- One half of a 5 GHz dipole that feeds a rectifier on a hanging receiver board; half a wave in air is 30 mm.
- The board stands upright. Each half is soldered to its face at the lower edge, 0.15 mm to one side of the feed point; the other half mirrors it.
- The board is 24 mm wide about the feed point, and a neighbouring receiver can begin right beside it. On one board another antenna crosses this plane 7 mm aside, up to 1.9 mm below the edge.
- The board can carry a small series coil, so the dipole may be shorter than half a wave.
- The floor is 7.4 mm below the board's edge while the drone stands, less about 1.1 mm as its legs give. In a landing this part may touch the floor and must recover.
- Four per drone, 80 a year.

A straight half wave would need 15 mm on each side, and there are only 12. I let the arm slope down: its lower edge runs 9.8 mm sideways and drops 5.3 mm, about 11 mm of length, and it passes under the antenna that crosses its plane. The tip's upper corner reaches furthest, 10.4 mm from the feed point. The board's coil makes up what is missing.

The tip's lower corner comes 5.75 mm below the board's edge. That leaves 1.6 mm over the floor, and about 0.5 mm once the legs have given. It will touch in a landing, so the material is spring-hard phosphor bronze, 0.035 mm thick, which bends away and comes back. Soft copper would stay bent and detune the dipole.

The arm is 0.9 mm wide with a slight bow. A foot 0.9 mm wide and 1.5 mm high stands on the board's face for the solder joint, with a 0.2 mm radius where it meets the arm. It is laser-cut flat and needs no fold. Green lacquer covers everything but the foot.

CAD program (build123d, mm):

```python
"""Dipole arm."""

import math
from build123d import *

CUT_R = 0.1                     # half the radius of the inside corner between foot and arm
ARM_T, DIPOLE_W, DIPOLE_REACH, DIPOLE_DROP, DIPOLE_SAG = 0.035, 0.9, 9.8, 5.3, 0.4
FOOT_H = 1.5


def sin(degrees):
    return math.sin(math.radians(degrees))


def cos(degrees):
    return math.cos(math.radians(degrees))


def inside_corners(face):
    """The sharp vertices at which a face wraps more than half way round."""
    found = []
    for corner in face.vertices():
        spot = Vector(corner)
        a, b = [edge % end * (1 - 2 * end) for edge in face.edges() for end in (0, 1) if (edge @ end - spot).length < 1e-5]
        if (a + b).length > 0.6 and not face.is_inside(spot + (a + b).normalized() * 0.01):
            found.append(corner)
    return found


slope = math.degrees(math.atan2(DIPOLE_DROP, DIPOLE_REACH))
lower = DIPOLE_REACH, -DIPOLE_DROP - DIPOLE_W / 2
upper = lower[0] + DIPOLE_W * sin(slope), lower[1] + DIPOLE_W * cos(slope)
with BuildPart() as arm:
    with BuildSketch() as plan:
        with BuildLine():
            SagittaArc((0, -DIPOLE_W / 2), lower, -DIPOLE_SAG)
            Line(lower, upper)
            SagittaArc(upper, (DIPOLE_W, 0), DIPOLE_SAG)
            Polyline((DIPOLE_W, 0), (DIPOLE_W, FOOT_H), (0, FOOT_H), (0, -DIPOLE_W / 2))
        make_face()
        fillet(inside_corners(plan.face()), 2 * CUT_R)
    extrude(amount=ARM_T)

result = arm.part
```
